Datum: pitch axis at mid-width; x toward the tool, y left. All in mm.

- Tilts ±120° in a robot's forearm fork and holds the last motor.
- Fork pads at y = ±30; opposite the tool, a round room of R50.5 about the axis.
- Left: reducer output at y = 25.5, pilot Ø59, twelve M3 on Ø52, and on the same circle a 3 mm dowel at x = 26. Its screws go in after the wrist hangs in the fork; the reducer blocks the left side. Its fixed ring, Ø80, needs clearance from y = 27.5 outward, and the ring's twelve screw heads, on Ø74, from y = 25.85.
- A 5 x 13 x 4 bearing for the reducer's input shaft sits on the axis, behind the output.
- Right: a journal on y = -29, Ø60 with a 0.5 chamfer, four M3 on Ø52; leads enter through it.
- Front: a round adapter on x = 51, spigot Ø52, four M4 on Ø59. The motor on it is 40 square back to x = 9; behind that its brake and encoder, Ø35 at most but for the plugs, reach back to x = -29.
- The motor's plugs are pushed on before it goes in from the front, and their leads are drawn back through the journal.
- Inside, an earth lug under an M4 screw, on bare metal.
- Peak 34 N m. IP54.
- 1,200 a year.

The width is tight: 60 mm between the pads, and a 40 mm motor inside. I make the wrist 58 mm wide, 1 mm clear on each side, and 42 mm inside, 1 mm clear of the motor. That leaves side walls of 8 mm, enough for the drive's seat and threads.

The back is round, with a radius of 46.6 mm, so it swings in the R50.5 room. The front runs out into a nose of 69 mm diameter, with flat sides, for the adapter.

The reducer's twelve screws cannot be reached from the left. Their seats face inward, and twelve holes in the right wall let a driver through before the journal covers that side. Outside these holes the journal's foot bears on only 0.2 mm, too little to keep water out dry: for IP54 I have it fitted with flange sealant, spread over the whole foot so that it squeezes out into the chamfer all round. Whoever takes the journal off to reach the screws cleans both faces and seals them anew. The left face is cut back 2 mm, and 4 mm under the fixed ring's screw heads.

A 22 x 22 mm opening in the top, under a small cap, is too small for a hand. It shows the plugs, and lets a hook guide their leads as the motor goes in; a plug is changed with the motor out. The earth lug's face, opposite, is cut and tapped through this opening.

This hollow shape is sand-cast in A356 round one core. Both sides and the nose are then machined, which sets the two axes square to each other.

CAD program (CadQuery, mm):

```python
"""Wrist."""

import math
import cadquery as cq

PITCH = {2.5: 0.45, 3: 0.5, 4: 0.7, 5: 0.8, 6: 1.0, 12: 1.75}
CLEAR = {2.5: 2.9, 3: 3.4, 4: 4.5, 5: 5.5, 6: 6.6, 12: 13.5}
HEAD = {2.5: 4.5, 3: 5.5, 4: 7, 5: 8.5, 6: 10, 12: 18}
PLAY = 0.04
FACING = 1.5  # what a cored seat is cast higher, to be spot-faced
SEAL_T = 1
FLIP = cq.Location((0, 0, 0), (1, 0, 0), 180)
# Bores: at, d, depth, lead
# Recesses: at, w, h, r, depth
# Holes: spots, d, depth
# Screws: spots, m, length, grip; spots lie on the tapped face; the heads bear grip above it
TERMINAL_T = 0.8
STAR_WASHER_T = 0.5
EARTH_BOSS_D = 11
SEAL_W = 3.5


def top(x, y, z):
    return cq.Location((x, y, z))


def left(x, y, z):
    return cq.Location((x, y, z), (1, 0, 0), -90)


def right(x, y, z):
    return cq.Location((x, y, z), (1, 0, 0), 90)


def front(x, y, z):
    return cq.Location((x, y, z), (0, 1, 0), 90)


def polar(radius, degrees):
    return radius * math.cos(math.radians(degrees)), radius * math.sin(math.radians(degrees))


def ring(at, pcd, angles):
    return [at * top(*polar(pcd / 2, a), 0) for a in angles]


def grid(at, w, h):
    return [at * top(x, y, 0) for x in (w / 2, -w / 2) for y in (h / 2, -h / 2)]


def raised(spots, height):
    return [spot * top(0, 0, height) for spot in spots]


def spot_faces(seats, d):
    """Flat-bottomed cuts down to these seats; they are masked, and stay bare metal."""
    return raised(seats, FACING + 0.5), d, FACING + 0.5


def zero_marks(*spots, depth=1):
    """Flat-bottomed dots on both sides of a joint, which stand in line in the zero pose."""
    return raised(spots, 1), 2, depth + 1


def rebate(at, w, h, r):
    """The seat of a plate's foam seal, round an opening of this size."""
    return at, w + 2 * SEAL_W, h + 2 * SEAL_W, r + SEAL_W, SEAL_T


MOTOR_FRAME = 40
TWELVE = tuple(range(15, 360, 30))
R5_OD, R5_FLANGE, R5_PCD = 80, 16.5, 74
R5_OUT_Z, R5_OUT_D, R5_OUT_PCD, R5_DOWEL = 18.5, 59, 52, 3
R6_OD = 70
DOWEL_PRESS = 0.02
BEARING_5_W = 10
PILOT_BEARING_OD, PILOT_BEARING_W = 13, 4
FLOAT = 0.5

WRIST_Y = 29
WRIST_GAP = 30
REDUCER_5_Y = 44
BEARING_5_Y = -WRIST_GAP - 2 - BEARING_5_W  # in the right cheek; the journal turns with the wrist
WRIST_R, WRIST_NOSE_D, WRIST_FACE_X, WRIST_INSIDE, CAP_TILT = 47, R6_OD - 1, 51, MOTOR_FRAME / 2 + 1, 18
TILTED = cq.Location((0, 0, 0), (0, 1, 0), CAP_TILT)
OUTPUT_5_Y = REDUCER_5_Y - R5_OUT_Z
OUTPUT_5 = right(0, OUTPUT_5_Y, 0)
RELIEF_5_AT, RELIEF_5_D, RELIEF_5_DEPTH = left(0, WRIST_Y, 0), R5_OD + 2, WRIST_Y - REDUCER_5_Y + R5_FLANGE + FLOAT
RELIEF_5 = RELIEF_5_AT, RELIEF_5_D, RELIEF_5_DEPTH  # clear of the reducer's outer ring
HEADS_5_GROOVE_W, HEADS_5_GROOVE_DEPTH = RELIEF_5_D - R5_PCD, RELIEF_5_DEPTH + 2  # and of its screws' heads
PILOT_5 = RELIEF_5_AT * top(0, 0, -RELIEF_5_DEPTH), R5_OUT_D + PLAY, WRIST_Y - RELIEF_5_DEPTH - OUTPUT_5_Y, 0.3
OUTPUT_5_GRIP = 3
OUTPUT_5_SCREWS = ring(OUTPUT_5, R5_OUT_PCD, TWELVE), 3, OUTPUT_5_GRIP
DRIVER_WAY = OUTPUT_5_Y - OUTPUT_5_GRIP + WRIST_Y  # their seats are sunk, and they are driven, through holes in the right wall
# Reamed through the wall of the link that a reducer drives.
OUTPUT_5_DOWELS = [OUTPUT_5 * top(R5_OUT_PCD / 2, 0, 0) * FLIP], R5_DOWEL - DOWEL_PRESS, OUTPUT_5_Y - WRIST_INSIDE + 2
PILOT_BEARING_AT, PILOT_BEARING_DEPTH = left(0, OUTPUT_5_Y, 0), PILOT_BEARING_W - 1
PILOT_BEARING_SEAT = PILOT_BEARING_AT, PILOT_BEARING_OD - 0.01, PILOT_BEARING_DEPTH, 0.3  # carries the inner end of the input shaft
PILOT_BEARING_RELIEF = PILOT_BEARING_AT, PILOT_BEARING_OD - 3, PILOT_BEARING_DEPTH + FLOAT
JOURNAL_5 = right(0, -WRIST_Y, 0)  # fitted with flange sealant: outside the driver holes its foot bears on only 0.2
WRIST_WINDOW_D = 40
WRIST_WINDOW = JOURNAL_5, WRIST_WINDOW_D, WRIST_Y - WRIST_INSIDE + 2
JOURNAL_5_L = -WRIST_Y - BEARING_5_Y
JOURNAL_5_SCREWS = ring(JOURNAL_5, R5_OUT_PCD, (0, 90, 180, 270)), 3, 20, JOURNAL_5_L
WRIST_EARTH_AT = TILTED * top(0, 0, -34)  # opposite the cap
WRIST_EARTH = [WRIST_EARTH_AT], 4, 8, TERMINAL_T + STAR_WASHER_T
WRIST_EARTH_FACE = spot_faces([WRIST_EARTH_AT], 13)
ADAPTER = front(WRIST_FACE_X, 0, 0)
ADAPTER_SPIGOT_D = 52
ADAPTER_SPIGOT_L = 2
PILOT_6 = ADAPTER, ADAPTER_SPIGOT_D, ADAPTER_SPIGOT_L + 0.5, 0.3
ADAPTER_SCREWS = ring(ADAPTER, 59, (-22.5, 157.5, 22.5, 202.5)), 4, 10, 1.7  # sunk under reducer 6
WRIST_MARKS = zero_marks(top(0, WRIST_Y - 4, WRIST_R - 1), top(WRIST_FACE_X - 4, 0, WRIST_NOSE_D / 2 + 0.5))
CAP, CAP_L, CAP_W, CAP_T = TILTED * top(0, 0, WRIST_R - 4.5), 38, 32, 2
CAP_RECESS = CAP * top(0, 0, 6), CAP_L + 1, CAP_W + 1, 3.5, 6
CAP_OPENING = 22, 22, 5
CAP_REBATE = rebate(CAP, *CAP_OPENING)
CAP_SCREWS = grid(CAP, CAP_L - 8, CAP_W - 8), 2.5, 6, CAP_T


def turned(profile, at):
    """The solid that a profile of (radius, z) sweeps about the z of a place."""
    return cq.Workplane("XZ").polyline(profile).close().revolve(360, (0, 0, 0), (0, 1, 0)).val().moved(at)


def bore_shape(at, d, depth, lead=0):
    mouth = [(d / 2 + lead, 0), (d / 2, -lead)] if lead else [(d / 2, 0)]
    return turned([(0, 0), *mouth, (d / 2, -depth), (0, -depth)], at)


def drill_shape(at, d, depth, thread=0, threaded=0):
    mouth = [(thread / 2, 0), (thread / 2, -threaded), (d / 2, -threaded)] if thread else [(d / 2, 0)]
    return turned([(0, 0), *mouth, (d / 2, -depth), (0, -depth - 0.3 * d)], at)


def pad(at, w, h, r, length):
    """A block with rounded corners, from a place along its z."""
    outline = cq.Sketch().rect(w, h).vertices().fillet(r)
    return cq.Workplane(cq.Plane(at)).placeSketch(outline).extrude(length)


def post(at, d, length):
    """A round boss or a cored hole, from a place along its z."""
    return cq.Workplane(cq.Plane(at)).circle(d / 2).extrude(length)


def wrist_outline(y, inset):
    r, h = WRIST_R - inset, WRIST_NOSE_D / 2 - inset
    x, z = polar(r, 90 - CAP_TILT)
    return (
        cq.Workplane("XZ", origin=(0, y, 0))
        .moveTo(x, z)
        .lineTo(WRIST_FACE_X, h)
        .lineTo(WRIST_FACE_X, -h)
        .lineTo(x, -z)
        .threePointArc((-r, 0), (x, z))
        .close()
        .val()
    )


def wrist_skin():
    outlines = [wrist_outline(y, inset) for y, inset in ((-WRIST_Y, 1.2), (0, 0.4), (WRIST_Y, 1.2))]
    # the corners run out into the round nose
    nose = turned([(0, -50), (70, -50), (70, 10), (WRIST_NOSE_D / 2, WRIST_FACE_X), (0, WRIST_FACE_X)], front(0, 0, 0))
    return cq.Workplane(obj=cq.Solid.makeLoft(outlines, True)).intersect(cq.Workplane(obj=nose))


def wrist_room():
    y = WRIST_INSIDE
    return (
        post(left(0, -y, 0), 2 * (WRIST_R - 7), 2 * y)
        .cut(pad(CAP, CAP_L + 10, 2 * y + 4, 3, -8))
        .cut(post(PILOT_BEARING_AT, PILOT_BEARING_OD + 4, -PILOT_BEARING_DEPTH - FLOAT - 3))
        # the boss that is faced for an earth lug
        .cut(post(WRIST_EARTH_AT * top(0, 0, FACING), EARTH_BOSS_D, -9 - FACING))
        .union(pad(ADAPTER * top(0, 0, 8), 2 * y, 2 * y - 0.2, 4, -45))
        .union(pad(CAP * top(0, 0, 10), *CAP_OPENING, -22))
        .union(post(JOURNAL_5 * top(0, 0, 8), WRIST_WINDOW_D - 5, -20))
    )


wrist = wrist_skin().cut(wrist_room())

for bore in (RELIEF_5, PILOT_5, PILOT_BEARING_SEAT, PILOT_BEARING_RELIEF, WRIST_WINDOW, PILOT_6):
    wrist = wrist.cut(cq.Workplane(obj=bore_shape(*bore)))

wrist = wrist.cut(
    cq.Workplane(cq.Plane(RELIEF_5_AT))
    .circle(RELIEF_5_D / 2)
    .circle(RELIEF_5_D / 2 - HEADS_5_GROOVE_W)
    .extrude(-HEADS_5_GROOVE_DEPTH)
)

for at, w, h, r, depth in (CAP_RECESS, CAP_REBATE):
    wrist = wrist.cut(pad(at, w, h, r, -depth))

# Through holes for screws, with counterbores above the heads' seats
spots, m, grip = OUTPUT_5_SCREWS
for head in raised(spots, grip):
    wrist = wrist.cut(post(head, CLEAR[m], -grip - 0.5)).cut(post(head, HEAD[m] + 1, DRIVER_WAY))

for spots, m, length, grip in (ADAPTER_SCREWS, JOURNAL_5_SCREWS, CAP_SCREWS, WRIST_EARTH):
    thread_depth = length - grip + 2 * PITCH[m]
    drill_depth = thread_depth + 2 * PITCH[m]
    for spot in spots:
        wrist = wrist.cut(cq.Workplane(obj=drill_shape(spot, m - PITCH[m], drill_depth, m, thread_depth)))

spots, d, depth = OUTPUT_5_DOWELS
for spot in spots:
    wrist = wrist.cut(cq.Workplane(obj=drill_shape(spot, d, depth)))

for spots, d, depth in (WRIST_EARTH_FACE, WRIST_MARKS):
    for spot in spots:
        wrist = wrist.cut(cq.Workplane(obj=bore_shape(spot, d, depth)))

result = wrist
```
